Please design the rear wall of a small rover's body. Measure from the middle of its lower edge, seen from outside.

It stands between two side walls 144 mm apart, under a deck 153 up, and is wrapped in 0.05 mm decorative film. Behind it are two 12 mm square posts with M3 threads at ±66, 34 and 121 up; nothing may stand proud there. A sensor bar outside is screwed through the wall into the floor's flange, with M3 at ±42, 27 up. Sensor leads leave through a push-in grommet on the centre line, 52 up, made for a 12 mm hole in a 3 mm wall. A fuse holder with an M12 neck goes 28 to the left, 122 up; its nut is 14 across flats.

Circuit boards inside give off about 4 W, which has to get out high up. The surroundings are dusty but dry. A knock of 100 N on the sensors presses the bar against the wall. We build two a year.

The grommet wants a 3 mm wall, and nothing here loads it heavily: the bar's knock goes through the panel, in compression, to the floor's flange behind. Flat 3 mm ABS does it, drilled, countersunk and cut out on a router with no tooling.

The width is 143.9 mm, so that the panel in its film just fits between the side walls. The height stops 0.05 short of the deck for the same reason. The four post screws are countersunk to 6.8 mm so that their heads lie flush. The bar's two holes are plain 3.4 mm, as the bar covers them. The fuse holder gets 12.2 mm for its M12 neck.

For the heat I put five 4.5 mm holes in a row, 10 apart and 134 up, near the top where warm air collects. The nearest still clears the corners of the fuse holder's nut by 4 mm. They let in some dust, which I accept. They carry little of the heat, though: with the air inside 6 K warmer, their 80 mm² pass only about 0.1 W. The rest goes through the body's walls and the deck, whose 0.25 m² at about 2.5 W/m²K pass 4 W at some 6 K, so larger vents aren't needed.

CAD program (build123d, mm):

```python
"""Rear panel, seen from outside: x runs to the right from its middle and y up from the ground, so its lower edge lies at y = 36; its outer face is z = 0."""

from build123d import *

CLEAR = {2.5: 2.9, 3: 3.4, 4: 4.5}
SINK_D = 6.8  # ISO 10642 M3 head
WHEELBASE = 370
BODY_W = 150
SKIRT_Z = 36
DECK_Z = 195
DECK_T = 6
WALL_TOP = DECK_Z - DECK_T
PANEL_T = 3
ARCH_R = 52
ARCH_Z = 62
INNER_Y = BODY_W / 2 - PANEL_T
GROMMET_Z = 88
GROMMET_HOLE = 12
FUSE_AT = (28, 158)  # to the left, seen from outside, and height above the ground
PANEL_HOLE = 12.2
VENT = (4.5, 10, 5, 170)  # high in the rear wall, for the boards' heat: diameter, pitch, count, height above the ground
FOIL_T = 0.05
SHEET_T = 2
FLOOR_Z = SKIRT_Z + SHEET_T
BAR_SCREW_Y = 42
BAR_SCREW_Z = 63
POST = 12
POST_Y = INNER_Y - POST / 2
POST_END_Z = (FLOOR_Z + 32, WALL_TOP - 32)
SIDES = (-1, 1)


def arch(radius, foot=SKIRT_Z):
    """A wheel arch about x = 0, y upward."""
    with BuildSketch(mode=Mode.PRIVATE) as opening:
        with Locations((0, ARCH_Z)):
            Circle(radius)
            Rectangle(2 * radius, 2 * radius, align=(Align.CENTER, Align.MIN), mode=Mode.INTERSECT)
            Rectangle(2 * radius, ARCH_Z - foot, align=(Align.CENTER, Align.MAX))
    return opening.sketch


END_PANEL_W = 2 * (INNER_Y - FOIL_T)  # in its foil it fits between the side panels
END_SCREWS = [(side * POST_Y, z) for side in SIDES for z in POST_END_Z]
BAR_SCREWS = [(side * BAR_SCREW_Y, BAR_SCREW_Z) for side in SIDES]
FUSE_HOLE = (-FUSE_AT[0], FUSE_AT[1])
REAR_HOLES = [(FUSE_HOLE, PANEL_HOLE)] + [(((k - (VENT[2] - 1) / 2) * VENT[1], VENT[3]), VENT[0]) for k in range(VENT[2])]


def wall(width, arches=False, top=WALL_TOP - FOIL_T):
    with BuildSketch(mode=Mode.PRIVATE) as outline:
        with Locations((0, SKIRT_Z)):
            Rectangle(width, top - SKIRT_Z, align=(Align.CENTER, Align.MIN))
        if arches:
            with Locations(*[(end * WHEELBASE / 2, 0) for end in SIDES]):
                add(arch(ARCH_R), mode=Mode.SUBTRACT)
    return outline.sketch


holes = REAR_HOLES

with BuildPart() as panel:
    with BuildSketch():
        add(wall(END_PANEL_W))
        with Locations(*BAR_SCREWS):
            Circle(CLEAR[3] / 2, mode=Mode.SUBTRACT)
        with Locations((0, GROMMET_Z)):
            Circle(GROMMET_HOLE / 2, mode=Mode.SUBTRACT)
        for spot, d in holes:
            with Locations(spot):
                Circle(d / 2, mode=Mode.SUBTRACT)
    extrude(amount=-PANEL_T)
    with Locations(*END_SCREWS):
        CounterSinkHole(CLEAR[3] / 2, SINK_D / 2, counter_sink_angle=90)

result = panel.part
```
